Two heater leads hang in a loose loop between a moving carriage and a flat panel. This part holds them on the panel, so that a tug doesn't reach their terminals.
- Leads: 3.5 mm across with soft insulation, side by side, 5 mm between centres.
- Panel: two M3 threaded inserts, 4 mm deep, 18 mm apart, centred on the leads. M3 × 8 pan-head screws are in stock.
- The carriage moves 39 mm up and down, so the leads flex but are not pulled in normal use.
- The insulation must not be cut.
- Two a year, indoors.

A small bridge over both leads does this with two screws. At two a year it is printed solid in PETG.

Two round channels lie 5 mm apart. They are set 0.4 mm low, so each 3.5 mm lead is squeezed to 3.1 mm between bridge and panel when the ears touch down. The squeeze is thus fixed by the part and not by how hard the screws are tightened. The clamp is 8 mm wide along the leads, which spreads the grip on the insulation. The leads flex at the channels' ends whenever the carriage moves, and square edges there can in time cut soft insulation. So the edges at both ends of each channel are rounded by 0.5 mm. This opens each mouth to 3.6 mm above the panel, just more than a lead, and keeps the full squeeze over 7 mm of the width. It still leaves 0.5 mm of the 1.5 mm wall between the channels at its ends.

The ears are 4.6 mm thick, so an M3 × 8 screw reaches 3.4 mm into its insert. Over the leads the bridge rises to 6 mm, which leaves 2.9 mm of material above them.

It is printed on its side. The leads push the bridge upward, and in this way it bends along its layers and can't split between them. The roundings on the printer's bed overhang by only 0.5 mm and need no support; a strand that sags there is trimmed off, so that it can't rub the insulation.

CAD program (CadQuery, mm):

```python
"""Lead clamp."""

import cadquery as cq

CLEAR = {2.5: 2.9, 3: 3.4, 4: 4.5, 5: 5.5}
CLAMP_W, CLAMP_T, CLAMP_GRIP, CLAMP_SPAN = 8, 4.6, 0.4, 18
CLAMP_ROUND = 0.5  # at the channels' ends, where the leads flex
LEAD_D = 3.5
LEAD_PITCH = 5
STANDING = (True, True, False)


def both(size):
    return -size / 2, size / 2


d = LEAD_D
places = both(LEAD_PITCH)

part = (
    cq.Workplane("XY")
    .box(CLAMP_SPAN + CLAMP_W, CLAMP_W, CLAMP_T, centered=STANDING)
    .union(cq.Workplane("XY").box(CLAMP_SPAN - 6, CLAMP_W, d + 2.5, centered=STANDING))
)
for x in places:
    channel = (
        cq.Workplane("XZ")
        .moveTo(x - d / 2, 0)
        .lineTo(x - d / 2, d / 2 - CLAMP_GRIP)
        .threePointArc((x, d - CLAMP_GRIP), (x + d / 2, d / 2 - CLAMP_GRIP))
        .lineTo(x + d / 2, 0)
        .close()
        .extrude(CLAMP_W, both=True)
    )
    part = part.cut(channel)
part = part.edges("%CIRCLE").fillet(CLAMP_ROUND)  # before the screw holes; it runs on down the channels' straight sides

screw_holes = (
    cq.Workplane("XY")
    .pushPoints([(x, 0) for x in both(CLAMP_SPAN)])
    .circle(CLEAR[3] / 2)
    .extrude(CLAMP_T)
)

result = part.cut(screw_holes)
```
